Each front caster of a robotic mower swivels on an upright stem, which joins the wheel's fork to two ball bearings in the chassis. Datum: the underside of the fork's crown, on the swivel axis, z up.

- Fork: bore 7.92 mm, from z = 0 to 13; it must turn with the stem.
- Bearings 608, with an 8 mm bore: z = 13 to 20 and 35 to 42.
- A DIN 6799 clip for a 7 mm groove, 0.9 mm thick, lies on the upper bearing and carries the caster when the mower is lifted.
- The wheel turns below the crown and leaves 6.5 mm of height up to 13 mm from the axis.
- Worst load: the mower drives one caster against a kerb, with 100 N level at z = −44.
- Wet grass and fertiliser.
- Quantity: 40,000 a year.

The kerb load bends the stem most at the lower bearing: 100 N x 60.5 mm = 6 N m. On a plain 8 mm round that is 120 MPa, modest for a boron bolt steel such as 23MnB4.

The shape is a headed pin, so at 40,000 a year it is cold-headed from wire, with next to no scrap, and then ground where the bearings sit. Zinc plating keeps rust off.

A flat head, 13 mm across and 2.6 mm high, bears on the crown from below and stays well clear of the wheel. The shank is 8 mm all the way: a press fit in the fork, and a light one in the bearings. The groove starts 0.05 mm above the upper bearing and is 0.95 mm wide, so the clip goes in with hardly any end play. Another 3 mm of shank backs the groove, and its chamfered end leads into the fork and bearings.

CAD program (build123d, mm):

```python
"""Caster stem. Here z counts up from the ground, so the underside of the fork's crown, the brief's z = 0, lies at z = 93."""

import math
from build123d import *

CROWN_Z = 93
STEM_BEARINGS = (106, 128)
STEM_D = 8


def outline(points, z=0, r=0, grow=0):
    """A level polygon with corners of radius r (one for all, or a list), grown all round."""
    turn = math.copysign(1, sum(a[0] * b[1] - b[0] * a[1] for a, b in zip(points, [*points[1:], points[0]])))
    corners, edges = [], []
    for k, (point, radius) in enumerate(zip(points, r if isinstance(r, list) else [r] * len(points))):
        at, before, after = Vector(*point, z), Vector(*points[k - 1], z), Vector(*points[(k + 1) % len(points)], z)
        a, b = (at - before).normalized(), (after - at).normalized()
        bend = math.acos(max(-1, min(1, a.dot(b))))
        at += (a + b).cross(Vector(0, 0, turn)) / (1 + a.dot(b)) * grow
        radius = radius and max(radius + grow * math.copysign(1, a.cross(b).Z * turn), 0.4)
        reach = radius * math.tan(bend / 2)
        corners.append([at - a * reach, at + (b - a).normalized() * radius * (1 / math.cos(bend / 2) - 1), at + b * reach] if radius else [at])
    for corner, following in zip(corners, [*corners[1:], corners[0]]):
        edges += [Edge.make_three_point_arc(*corner)] if len(corner) > 1 else []
        edges.append(Edge.make_line(corner[-1], following[0]))
    return Wire(edges)


def spun(profile, at=(0, 0), r=0):
    """A profile of (radius, z), revolved about an upright axis."""
    return Solid.revolve(Plane.XZ * Face(outline(profile, 0, r)), 360, Axis.Z).moved(Location((*at, 0)))


STEM_GROOVE, STEM_TOP = (7, STEM_BEARINGS[1] + 7.05, STEM_BEARINGS[1] + 8), STEM_BEARINGS[1] + 11  # for DIN 6799 7
STEM_HEAD = (13, 2.6)
d = STEM_D
head = STEM_HEAD
under = CROWN_Z
groove = STEM_GROOVE
tip = STEM_TOP

with BuildPart() as pin:
    add(spun([(0, under - head[1]), (head[0] / 2, under - head[1]), (head[0] / 2, under), (d / 2, under), (d / 2, groove[1]), (groove[0] / 2, groove[1]), (groove[0] / 2, groove[2]),
              (d / 2, groove[2]), (d / 2, tip - 0.5), (d / 2 - 0.5, tip), (0, tip)]))

result = pin.part
```
